- What it does: the user turns it to raise or lower a microscope's left eyepiece by 3 mm each way from the middle setting.
- Datum: the prism housing's face, at the middle setting; heights run toward the eye.
- Fixed sleeve: a flange 33 mm across up to 0.8 mm, then 30 mm across up to 8.8 mm. The ring must come to rest on the flange after 3 mm of descent.
- Moving tube, which the ring turns: 24.95 mm outside from 12 to 15.9 mm, with a wider shoulder below. It has a 2.1 mm cross hole at 13.7 mm.
- Eyepiece: its 30 mm shoulder rests on the ring at 16 mm. A groove from 12.5 to 14.9 mm lets it be locked against theft.
- Room: a hinge cap 39 mm across stands 37.6 mm away, centre to centre.
- Torque about 50 N mm, dry fingers, ethanol wiping, 4,000 a year.

The ring is round throughout and has to run true over a sleeve, so it is turned from aluminium and anodised.

Its web, from 12 to 16 mm, has a 25 mm bore that fits the moving tube and sits on the tube's shoulder. The top face carries the eyepiece 0.1 mm above the tube's end, so the ring sets its height.

A skirt with a 30.3 mm bore reaches down over the sleeve to 3.8 mm. That is 3 mm above the flange, so the skirt's end is the lower stop, and it hides the thread at the same time.

The hinge cap allows a radius of 18.1 mm. The grip is 34.4 mm across, which leaves 0.9 mm, and it is knurled for dry fingers.

One M2 set screw at 13.7 mm passes through the tube's cross hole into the eyepiece's groove. It keys ring to tube and retains the eyepiece.

The model, in CadQuery:

```python
"""Dioptre ring."""

import cadquery as cq

TUBE_L = 16
DIOPTRE = 3
DIOPTRE_HUB = 12

low = 0.8 + DIOPTRE
ring = (
    cq.Workplane("XZ")
    .polyline([
        (30.3 / 2, low),
        (33 / 2, low),
        (33 / 2, 8),
        (34.4 / 2, 8.7),
        (34.4 / 2, TUBE_L - 0.7),
        (33 / 2, TUBE_L),
        (25 / 2, TUBE_L),
        (25 / 2, DIOPTRE_HUB),
        (30.3 / 2, DIOPTRE_HUB),
    ])
    .close()
    .revolve(360, (0, 0, 0), (0, 1, 0))
)

# knurl
grooves = (
    cq.Workplane("XY", origin=(0, 0, 8))
    .polarArray(34.4 / 2, 180 / 72, 360, 72)
    .polygon(4, 2 * 0.35)
    .extrude(TUBE_L - 8)
)
ring = ring.cut(grooves)

# its screw keys ring and tube, and bears in the eyepiece's groove
screw_hole = cq.Workplane("XZ", origin=(0, 0, TUBE_L - 2.3)).circle(2 / 2).extrude(20)
ring = ring.cut(screw_hole)

result = ring
```
